Background: the open mouth of a life-size tyrannosaur needs a roof and upper gums that hold its teeth.

Datum: the jaw's hinge axis.
- The upper lips form a U. Its rear ends are 100 mm ahead of the hinge, about 30 mm above it and some 550 mm apart inside. It closes at the snout about 1 m further on, 250 mm lower.
- The part is held between the lips.
- 16 teeth a side, spaced 46.5 mm from the front. Their roots are 12 mm thick and need 32 mm of depth. Their bases are flat and up to 29 mm long. Toward the rear they splay outward by up to 12°.
- A motor hangs about 80 mm above the lip line.
- Water inside the head drains at the tip of the snout, which must stay open.
- Rubber webs are glued by 25 mm hems to the underside of its gums, over the rear 330 mm, and to its rear face.
- 30 a year.

Foam suits a part that is squeezed into place. It is made 2 mm wider at each side than the lips' inner edges, so it holds itself while the glue sets.

The gum is 30 mm wide and 42 mm deep. Along the sides a 12 mm root leaves about 7 mm of foam inward and 11 mm outward. Between the gums the roof is vaulted 55 mm high and 12 mm thick, 67 mm in all, which clears the motor. That holds for the middle 500 mm; toward both ends the vault runs out into a solid slab 42 mm deep, which gives the rear web a face to stick to.

The moulding draws upward. The vault's flanks lean 12 mm over their height and the outer sides 1 mm, so it releases.

The 32 tooth holes are not moulded. Most are tilted, and pins for them would lock the part in its mould, so they are drilled in a jig. Toward the rear the gum slopes by up to about 33°, so on the bare gum a flat base would dig some 8 mm into the foam in front. From the fourth tooth back each hole therefore has a flat seat, square to the hole and cut in the same jig. It is 26 mm across and lies 2 mm ahead of the hole's middle, so it reaches 15 mm forward, enough for the longest base, and leaves about 3 mm of foam at the lip; a 30 mm seat about the middle would leave about 1 mm. Behind, the rear teeth gape by some 8 mm, and that gap is filled with flexible sealant. The front three teeth dig in by less than 2 mm, which the foam takes up. The front stops short of the snout's tip and leaves the drain free.

The part in CadQuery (millimetres):

```python
"""Palate. The origin is on the floor below the animal's hips; the snout points to -y and z is up. The jaw's hinge axis lies at y = -2600, z = 2030."""

import math
import cadquery as cq

LIP = 8
SKULL_WALL = 20
SKULL_STEP = 8  # length of the shortest scale
SKULL_BACK = -2440  # the y of the end that slides over its neighbour


def upright(y, top, bottom, half, widest, n, seam):
    """A section of the skull; its widest place and its seam are shares of its depth."""
    return y, top, bottom, half, (top - widest) / (top - bottom), n, (top - seam) / (top - bottom)


SKULL_ROWS = [upright(*r) for r in (
    (-2440, 2686, 1830, 297, 2200, 2.5, 2150),
    (-2520, 2668, 1850, 308, 2170, 2.5, 2132),
    (-2640, 2615, 1960, 308, 2150, 2.5, 2084),
    (-2790, 2545, 1930, 298, 2100, 2.8, 2022),
    (-2930, 2515, 1940, 272, 2090, 3.0, 2014),
    (-3050, 2462, 1930, 246, 2080, 3.0, 2004),
    (-3150, 2372, 1890, 230, 2040, 3.0, 1962),
    (-3230, 2328, 1840, 221, 1990, 3.0, 1912),
    (-3350, 2296, 1790, 208, 1940, 3.0, 1866),
    (-3470, 2264, 1765, 193, 1915, 3.0, 1842),
    (-3570, 2208, 1750, 168, 1900, 3.0, 1826),
    (-3650, 2136, 1750, 130, 1895, 2.8, 1813),
    (-3705, 2052, 1765, 80, 1895, 2.5, 1808),
    (-3728, 1992, 1770, 38, 1890, 2.4, 1809),
    (-3735, 1945, 1780, 0, 1885, 2.3, 1812),
)]
PALATE_BACK = -2700
PALATE_VAULT = 55
GUM = 28
GUM_DEPTH = 42
UPPER_TEETH, UPPER_PITCH, UPPER_SPLAY = "SSSMMLLLMLLMMMSS", 46.5, 12  # from the front backward
TOOTH_ROOT = (12, 32)
TOOTH_SEAT = (26, 2)  # diameter, and how far its middle lies ahead of the hole's
UNSEATED = 3  # teeth a side, from the front, where the gum is level enough


def running(lengths):
    """Running totals, from 0."""
    run = [0]
    for length in lengths:
        run.append(run[-1] + length)
    return run


def span_at(run, s):
    """The index of the span in which a running length lies."""
    return max(k for k, r in enumerate(run) if r <= s)


def blend(rows, step):
    """Rows at even steps, on curves that pass through the given ones and never overshoot them."""
    pairs = list(zip(rows, rows[1:]))
    steps = [math.hypot(b[0] - a[0], max(abs(b[1] - a[1]), abs(b[2] - a[2])), b[3] - a[3]) for a, b in pairs]
    rates = [[(v - u) / h for u, v in zip(a, b)] for (a, b), h in zip(pairs, steps)]
    slopes = [rates[0], *([2 * p * q / (p + q) if p * q > 0 else 0 for p, q in zip(a, b)] for a, b in zip(rates, rates[1:])), rates[-1]]
    run, count, out = running(steps), round(sum(steps) / step), []
    for i in range(count):
        s = i * run[-1] / count
        k = span_at(run, s)
        t, h = (s - run[k]) / steps[k], steps[k]
        out.append(tuple(a + t * t * (3 - 2 * t) * (b - a) + t * (1 - t) * h * ((1 - t) * p - t * q)
                         for a, b, p, q in zip(rows[k], rows[k + 1], slopes[k], slopes[k + 1])))
    return out + [rows[-1]]


def lining_rows():
    """The sections of the room inside the skull. The wall thins to a lip where it slides over its neighbour."""
    rows, out = blend(SKULL_ROWS, SKULL_STEP), []
    for k, (y, top, bottom, half, mid, n, seam) in enumerate(rows):
        a, b = rows[max(k - 1, 0)], rows[min(k + 1, len(rows) - 1)]
        wall = min(SKULL_WALL, LIP + abs(y - SKULL_BACK) / 8)
        above, below, flank = (wall * min(math.hypot(b[0] - a[0], b[j] - a[j]) / abs(b[0] - a[0]), 3) for j in (1, 2, 3))
        depth = top - bottom
        room = depth - above - below
        if half - flank > 8 and room > 16:
            mid = min(max((mid * depth - above) / room, 0.1), 0.9)
            seam = min((seam * depth - above) / room, 0.98)
            out.append((y, top - above, bottom + below, half - flank, mid, n, seam))
    last = out[-1]
    out = [r for k, r in enumerate(out[:-1]) if k % (2 if min(k, len(out) - k) < 9 else 4) == 0]
    return out + [(*last[:3], 0, *last[4:])]


def seam_point(row):
    """The point where one side of a section meets the seam."""
    y, top, bottom, half, mid, n, seam = row
    fine = []
    for k in range(90, 181):
        across, down = abs(math.sin(math.radians(k))), abs(math.cos(math.radians(k)))
        size = (across ** n + down ** n) ** (1 / n)
        fine.append((half * across / size, mid + (1 - mid) * down / size))
    a, b = next((a, b) for a, b in zip(fine, fine[1:]) if a[1] <= seam < b[1])
    x = a[0] + (b[0] - a[0]) * (seam - a[1]) / (b[1] - a[1])
    return x, y, top - seam * (top - bottom)


SKULL_LIP = [seam_point(r) for r in lining_rows()]  # from the back forward


def lip_at(y):
    a, b = next((a, b) for a, b in zip(SKULL_LIP, SKULL_LIP[1:]) if (a[1] - y) * (b[1] - y) <= 0)
    share = (y - a[1]) / (b[1] - a[1])
    return tuple(u + (v - u) * share for u, v in zip(a, b))


def tooth_row(count, pitch, splay):
    """Place of each tooth, along the gum from the front. Teeth point down, and along the sides splay outward."""
    line = [cq.Vector(*p) for p in SKULL_LIP[::-1]]
    run, out = running((b - a).Length for a, b in zip(line, line[1:])), []

    def at(s):
        k = span_at(run, s)
        return line[k] + (line[k + 1] - line[k]) * ((s - run[k]) / (run[k + 1] - run[k]))

    for i in range(count):
        s = (i + 0.5) * pitch
        p = at(s) + cq.Vector(0, 0, 1).cross(at(s + 15) - at(s - 15)).normalized() * (GUM / 2 + 1)
        for side in (1, -1):
            origin = (side * round(p.x), round(p.y), round(lip_at(p.y)[2]))
            place = cq.Location(cq.Plane(origin=origin, xDir=(-1, 0, 0), normal=(0, 0, -1)))
            out.append(place * cq.Location((0, 0, 0), (0, 1, 0), -side * splay * min(i / 6, 1)))
    return out


def mouth_lining(back, vault):
    """A gum all round, pressed between the lips, and a vault that rises between the gums."""
    lips = [lip_at(back), *(p for p in SKULL_LIP if p[1] < back - 10 and p[0] > 20)]
    front, rings = lips[-1][1], []
    for x, y, z in lips:
        x += 2
        gum = min(GUM + 2, x / 2)
        rise = vault * max(min((y - front - 45) / 120, (back - y) / (6 * vault), 1), 0)
        half = [(x - gum * 1.4, rise), (x - gum, 0), (x, 0), (x - 1, GUM_DEPTH - 1), (x - gum * 0.75, max(rise + 12, GUM_DEPTH))]
        rings.append([(u, y, z + v) for u, v in half + [(-u, v) for u, v in half[::-1]]])
    corners = [t for a, b in zip(rings, rings[1:]) for k in range(len(a)) for t in ((a[k - 1], a[k], b[k]), (a[k - 1], b[k], b[k - 1]))]
    faces = [cq.Face.makeFromWires(cq.Wire.makePolygon([cq.Vector(*p) for p in c], close=True)) for c in [rings[0][::-1], *corners, rings[-1]]]
    return cq.Workplane(obj=cq.Solid.makeSolid(cq.Shell.makeShell(faces)))


def at_each(tool, places):
    return cq.Compound.makeCompound([tool.val().moved(p) for p in places])


UPPER_ROW = tooth_row(len(UPPER_TEETH), UPPER_PITCH, UPPER_SPLAY)

# drilled holes, which take the roots of teeth
d, depth = TOOTH_ROOT
socket = (
    cq.Workplane("XZ")
    .polyline([(0, -depth - 0.3 * d), (d / 2, -depth), (d / 2, 7), (0, 7)])
    .close()
    .revolve(360, (0, 0), (0, 1))
)

# A flat seat at each hole, square to it, cut where the sloping gum stands in the way of a tooth's base.
seat_d, ahead = TOOTH_SEAT
seat = cq.Workplane("XY", origin=(0, -ahead, 0)).circle(seat_d / 2).extrude(15)

# It ends short of the snout's tip, where the skull drains.
result = (
    mouth_lining(PALATE_BACK, PALATE_VAULT)
    .cut(at_each(socket, UPPER_ROW))
    .cut(at_each(seat, UPPER_ROW[2 * UNSEATED:]))
)
```
